Please design the small front roller of a robot vacuum cleaner. The robot steers by its two driven wheels, so this roller also has to follow tight turns on the spot without marking the floor.

Take the roller's own axis and mid-length as datum. It turns on a fixed steel pin of 3 mm diameter, 11 mm above the floor. The pin is held in a castor fork, which swivels freely about an upright stem; the pin trails the stem's axis by 8 mm. The flat cheeks that hold the pin stand 25.2 mm apart. A hood covers the roller 11.7 mm above the axis. In front it stands 11.7 mm from the axis over the middle 12 mm of the length, but closes in to 9.7 mm at the cheeks.

The robot runs at 0.29 m/s. The whole machine, 32 N, can stand on the roller when it is put down nose first. Hair and grit get in, and nobody will oil it. Yearly need: 50,000.

Acetal runs dry on steel and resists wear, so the roller needs no bush and no oil. It is injection moulded and parted at the crown.

The shape is a barrel: 11 mm radius in the middle, 9 mm at the ends. It touches a hard floor near the middle only, so it scrubs little in a turn. The smaller ends also stay clear of the hood where it closes in.

A solid barrel would sink as it cools. Both ends are therefore hollowed out, leaving an outer ring, a hub and a 1.6 mm web in the middle.

The bore is 3.2 mm, 0.2 mm over the pin, along the middle 12 mm. It widens to 3.5 mm at the ends. At 32 N the bearing pressure is 32 / (12 x 3) = 0.9 MPa.

The hubs stand 0.3 mm beyond the barrel at each end, so only they can rub on the cheeks. They leave 0.3 mm of play per side.

The part in CadQuery (millimetres):

```python
"""Castor roller."""

import cadquery as cq

CASTOR_R = 11
CASTOR_W = 24

half, end = CASTOR_W / 2, CASTOR_R - 2
roller = (
    cq.Workplane("XZ")
    .moveTo(end, -half)
    .threePointArc((CASTOR_R, 0), (end, half))
    .polyline(
        [(7.7, half), (7.5, 0.8), (3.3, 0.8), (3.1, half + 0.3), (1.75, half + 0.3), (1.6, 6),
         (1.6, -6), (1.75, -half - 0.3), (3.1, -half - 0.3), (3.3, -0.8), (7.5, -0.8), (7.7, -half)],
        includeCurrent=True,
    )
    .close()
    .revolve(360, (0, 0, 0), (0, 1, 0))
)

result = roller
```
